- Closes the front end of a hollow arm, and there carries a belt's idler and the ends of two guide rods.
- Datum: the arm's axis at the tube's front end; x right, y back, z up.
- Tube: bore 18 x 41. Its left wall has two countersunk M3 holes at y = 9, z = ±15.
- Guide rods: 5 mm, at z = ±15. The slider on them comes as near as y = 25, with a 2 mm rubber ring in front of it.
- Idler: 16 across its flanges, 10 long, for a 3 mm screw. Its axis lies across the arm at y = 15, z = 0, with the belt's middle at x = 0. The belt leaves to the rear.
- A cover plate bowed to an inner radius of 57 is bonded on in front, the foremost point of its inner face at y = -3.
- Belt load: 7 N in each run, plus up to 9 N from the motor.
- Quantity: 600 a year.

Rods and idler must line up, so one block holds both. It is milled from aluminium 6061, and the rods' seats are reamed in a jig.

The block is 17.6 x 40.2, which slides into the bore, and it is drawn against the left wall by two M3 screws. It ends at y = 23, so the rubber ring just fits before the slider.

The idler sits in a pocket 18 high, 1 mm clear of its flanges, open to the right for fitting and to the rear for the belt. A floor 4 mm thick is left on the other side, with the M3 thread for its screw. The belt pulls 5 mm from that floor. At 23 N this bends the screw with 115 N mm, some 86 MPa, so no second support is needed.

The rod seats are 7 deep, with 3.5 mm of metal between them and the pocket. The front face is milled to the plate's 57 mm radius.

CAD program (build123d, mm):

```python
"""Tip block. Carries the idler and the rods' front ends. Origin on the arm's axis, at the tube's front end."""

import math
from build123d import *

IDLER_L = 10
ARM_W = 22
ARM_H = 45
ARM_WALL = 2
BORE_W, BORE_H = ARM_W - 2 * ARM_WALL, ARM_H - 2 * ARM_WALL
TIP_R = 57
TIP_APEX = -3
Y_ROD_D = 5
Y_ROD_Z = 15
Y_ROD_SEAT = 7
BLOCK_PLAY, TIP_BLOCK_END, TIP_SCREW_Y = 0.4, 23, 9
Y_IDLER_Y = 15
IDLER_POCKET = 18
LEAD_IN = 0.4
REAR = (0, 1, 0)
UNDER = (Align.CENTER, Align.CENTER, Align.MAX)
CUT = Mode.SUBTRACT


def facing(point, way, across=None):
    """The place on a face at point that looks along way."""
    return Plane(origin=point, x_dir=across, z_dir=way).location


def span(x0, x1, y0, y1, radius=0, mode=Mode.ADD):
    """A rectangle between its four edges, in the open sketch."""
    with Locations(((x0 + x1) / 2, (y0 + y1) / 2)):
        if radius:
            RectangleRounded(abs(x1 - x0), abs(y1 - y0), radius, mode=mode)
        else:
            Rectangle(abs(x1 - x0), abs(y1 - y0), mode=mode)


def turned(*profile):
    """A solid of revolution about z, through (radius, z) points."""
    with BuildPart() as solid:
        with BuildSketch(Plane.XZ):
            Polygon(*profile, align=None)
        revolve(axis=Axis.Z)
    return solid.part


def drill_point(d):
    return d / 2 / math.tan(math.radians(59))


def blind(d, depth):
    """A drilled hole with its point."""
    add(turned((0, 0), (d / 2, 0), (d / 2, -depth), (0, -depth - drill_point(d))), mode=CUT)


def lead_in(d):
    Cone(d / 2, d / 2 + LEAD_IN, LEAD_IN, align=UNDER, mode=CUT)


left, right, half = -BORE_W / 2, BORE_W / 2 - BLOCK_PLAY, BORE_H / 2 - BLOCK_PLAY
with BuildPart() as block:
    with BuildSketch(Plane.YZ.offset(left)):
        span(TIP_APEX - 1, TIP_BLOCK_END, -half, half)
        with Locations((TIP_APEX + TIP_R, 0)):
            Circle(TIP_R, mode=Mode.INTERSECT)
        with Locations((Y_IDLER_Y, 0), (TIP_SCREW_Y, -Y_ROD_Z), (TIP_SCREW_Y, Y_ROD_Z)):
            Circle(3 / 2, mode=CUT)
    extrude(amount=right - left)
    chamfer(block.faces().sort_by(Axis.X)[0].outer_wire().edges(), LEAD_IN)
    with BuildSketch(Plane.YZ.offset(-IDLER_L / 2)), Locations((TIP_BLOCK_END, 0)):
        SlotCenterToCenter(2 * (TIP_BLOCK_END - Y_IDLER_Y), IDLER_POCKET)
    extrude(amount=BORE_W, mode=CUT)
    with Locations(*[facing((0, TIP_BLOCK_END, side * Y_ROD_Z), REAR) for side in (-1, 1)]):
        blind(Y_ROD_D, Y_ROD_SEAT)
        lead_in(Y_ROD_D)

result = block.part
```
